- Takes the belt drive of a robot's shoulder and turns the reducer's input shaft, at 1:1 with the motor.
- Belt: HTD 5M, 9 mm wide. The motor's pulley has 20 teeth and a flange on the side toward the reducer only.
- Datum: the reducer's outer face, z = 0, positive outward. The belt's middle runs at z = 6.25.
- Shaft: 12 mm diameter, ending at z = 12, with a 4 × 4 × 10 key centred at z = 5.75 and sunk 2.5 mm.
- Room: z = 0 to 20. Screw heads stand on the face from 22.5 mm off the axis.
- Load: about 3 N·m at peak, up to 5,850 rpm, reversing all day.
- It must come off with hand tools.
- 2,000 a year.

A 1:1 drive against 20 teeth needs 20 teeth, which gives a 30.7 mm tip diameter. I turn the pulley from 6061-T6, broach the keyway, mill the grooves and anodise it. The key is no problem for aluminium: 3 N·m at 6 mm radius is 500 N, on about 9 mm² of flank, or 56 MPa.

The motor's pulley stops the belt from running inward, so this one needs a flange only on the outside: 35 mm in diameter and 1.8 mm thick. The other end stays open, and the cutter can run out there. The toothed part is 10.5 mm long for the 9 mm belt and ends 0.5 mm off the reducer's face.

Two M4 set screws hold it along the shaft, one on the key and one a quarter turn on. Both sit in tooth grooves and end below the groove's root, so the belt does not touch them.

The part in build123d (millimetres):

```python
"""Input pulley 5M.

z = 0 is the shaft's end, 12 mm off the reducer's outer face, and +z points toward the reducer: the brief's z is 12 minus this one.
"""

import math
from collections import namedtuple
from build123d import *

ORIGIN = (0, 0)
FRONT = Plane.YZ
PLAY = 0.03
Reducer = namedtuple("Reducer", "flange_d flange body_d body circle count screw out_d out_circle out_count out_screw "
                                "pilot_d cup_d race_d cup wave shaft bore size ratio grams")
REDUCER = {"J1": Reducer(85, 8, 82, 30, 77, 12, 4, 64, 102, 12, 4, 62, 64, 82, 14, 11, 35, 27, 25, 50, 2100),
           "J2": Reducer(104, 7, 85, 35, 95, 12, 4, 60, 35, 8, 8, 70, 60, 60, 18, 11, 12, 0, 25, 100, 1500),
           "J3": Reducer(80, 7, 65, 27, 73, 12, 3, 48, 32, 8, 5, 56, 48, 48, 14, 11, 12, 0, 20, 80, 850),
           "J4": Reducer(80, 7, 67, 18, 74, 12, 3, 46, 36, 8, 4, 54, 46, 58, 8, 7, 25, 19, 17, 50, 790),
           "J5": Reducer(62, 10.5, 50, 13, 56, 10, 3, 36, 20, 8, 3, 43, 42, 42, 4, 7, 8, 0, 17, 80, 460),
           "J6": Reducer(62, 10.5, 50, 13, 56, 10, 3, 36, 29, 6, 3, 43, 42, 42, 4, 7, 8, 0, 17, 50, 460)}
Motor = namedtuple("Motor", "frame flange stator brake encoder pilot_d circle screw shaft shaft_long belt plate watts torque holds grams")
MOTOR_600 = Motor(60, 6, 86, 28, 20, 50, 70, 4, 14, 23, 17.25, 4, 600, 1.91, 1.9, 1850)
MOTOR_400 = Motor(60, 6, 66, 28, 20, 50, 70, 4, 14, 23, 17.25, 4, 400, 1.27, 1.3, 1500)
MOTOR_300 = Motor(60, 6, 57, 28, 20, 50, 70, 4, 14, 23, 17.25, 4, 300, 0.95, 1.3, 1300)
MOTOR_100 = Motor(40, 5, 52, 24, 16, 30, 46, 3, 8, 16, 11.25, 3, 100, 0.32, 0.32, 600)
Belt = namedtuple("Belt", "pitch line groove deep tip wide back long screw")
HTD5, HTD3 = Belt(5, 0.57, 3, 2.2, 0.4, 9, 1.7, 11.5, 4), Belt(3, 0.38, 2, 1.25, 0.25, 6, 1.2, 8.5, 3)
PULLEY_SHOULDER = 1
PULLEY_FLANGE = 1.8
PULLEY_LIP = 2
Stage = namedtuple("Stage", "motor belt driver driven length")
STAGE = {"J1": Stage(MOTOR_400, HTD5, 20, 32, 400), "J2": Stage(MOTOR_600, HTD5, 20, 20, 365),
         "J3": Stage(MOTOR_300, HTD5, 20, 22, 480), "J4": Stage(MOTOR_100, HTD3, 25, 40, 201),
         "J5": Stage(MOTOR_100, HTD3, 25, 25, 285), "J6": Stage(MOTOR_100, HTD3, 25, 25, 384)}
KEY = {8: (2, 1.2, 6), 12: (4, 2.5, 10), 14: (5, 3, 10), 25: (2, 1.2, 6), 35: (3, 1.8, 10)}


def polar(radius, angle, centre=ORIGIN):
    return centre[0] + radius * math.cos(math.radians(angle)), centre[1] + radius * math.sin(math.radians(angle))


def flip_v(points):
    """Points or corners mirrored across v = 0, in reverse order."""
    return [(p[0], -p[1], *p[2:]) for p in reversed(points)]


def normals(corners):
    """Outward normal of the straight that leaves each corner."""
    turns = [math.atan2(b[1] - a[1], b[0] - a[0]) - math.acos((a[2] - b[2]) / math.dist(a[:2], b[:2]))
             for a, b in zip(corners, corners[1:] + corners[:1])]
    return [Vector(math.cos(t), math.sin(t)) for t in turns]


def outline(corners, grow=0):
    """The face inside an outline."""
    corners = [(u, v, r + grow) for u, v, r in corners]
    if len(corners) == 1:
        return Face(Wire.make_circle(corners[0][2], Plane(origin=corners[0][:2])))
    ways, edges = normals(corners), []
    for k, (u, v, r) in enumerate(corners):
        nu, nv, nr = corners[(k + 1) % len(corners)]
        come, leave = Vector(u, v) + ways[k - 1] * r, Vector(u, v) + ways[k] * r
        edges.append(Edge.make_tangent_arc(come, Vector(-ways[k - 1].Y, ways[k - 1].X), leave))
        edges.append(Edge.make_line(leave, Vector(nu, nv) + ways[k] * nr))
    return Face(Wire(edges))


def chamfered(profile):
    """(radius, z) points of a half section given as (diameter, z) corners; a third number chamfers that corner."""
    spots, points = [Vector(p[0] / 2, p[1]) for p in profile], []
    for k, p in enumerate(profile):
        beside = (spots[k - 1], spots[(k + 1) % len(spots)])
        points += [spots[k] + (q - spots[k]).normalized() * p[2] for q in beside] if len(p) > 2 else [spots[k]]
    return [(p.X, p.Y) for p in points]


def half_section(profile):
    return Face(Wire.make_polygon([(r, 0, z) for r, z in chamfered(profile)]))


def pitch_d(belt, teeth):
    return belt.pitch * teeth / math.pi


def pulley_d(belt, teeth):
    return pitch_d(belt, teeth) - 2 * belt.line


def keyway_top(shaft):
    wide, deep, _ = KEY[shaft]
    return shaft / 2 - deep + wide + 0.2


def cut_keyway(shaft):
    """Through the hub that is being built, toward +x."""
    wide = KEY[shaft][0]
    add(Solid.make_box(keyway_top(shaft), wide, 60, Plane((0, -wide / 2, -30))), mode=Mode.SUBTRACT)


def pulley_profile(belt, teeth, bore):
    d = pulley_d(belt, teeth)
    lip, back = round(d + 2 * PULLEY_LIP), PULLEY_SHOULDER - PULLEY_FLANGE
    return [(bore, back, 0.3), (lip, back), (lip, PULLEY_SHOULDER), (d, PULLEY_SHOULDER), (d, belt.long), (bore, belt.long, 0.3)]


def groove_side(belt, teeth):
    """A round root between the rounded tips of two teeth."""
    radius, half = pulley_d(belt, teeth) / 2, belt.groove / 2
    tips = radius - belt.tip + PLAY
    angle = math.degrees(math.asin((half + belt.tip + PLAY) / tips))
    flank = [(*polar(tips, -angle), -belt.tip), (*polar(radius + 0.15, -angle - 0.2), 0.1)]
    return [(radius - belt.deep + half, 0, half), *flank, *flip_v(flank)]


def set_screw_angles(teeth):
    """One screw bears on the key, the other on the shaft about a quarter turn on; each lies in a groove."""
    return 0, 360 / teeth * (teeth // 4)


belt = HTD5
teeth = STAGE["J2"].driven
bore = REDUCER["J2"].shaft

radius = pulley_d(belt, teeth) / 2
with BuildPart() as piece:
    revolve(half_section(pulley_profile(belt, teeth, bore)), Axis.Z)
    with BuildSketch(Plane.XY.offset(PULLEY_SHOULDER)):
        add([Rot(0, 0, 360 * k / teeth) * outline(groove_side(belt, teeth)) for k in range(teeth)])
    extrude(amount=belt.long, mode=Mode.SUBTRACT)
    cut_keyway(bore)
    for angle in set_screw_angles(teeth):
        with BuildSketch(FRONT.rotated((0, 0, angle))):
            with Locations((0, belt.long / 2)):
                Circle(belt.screw / 2)
        extrude(amount=radius + 1, mode=Mode.SUBTRACT)

result = piece.part
```
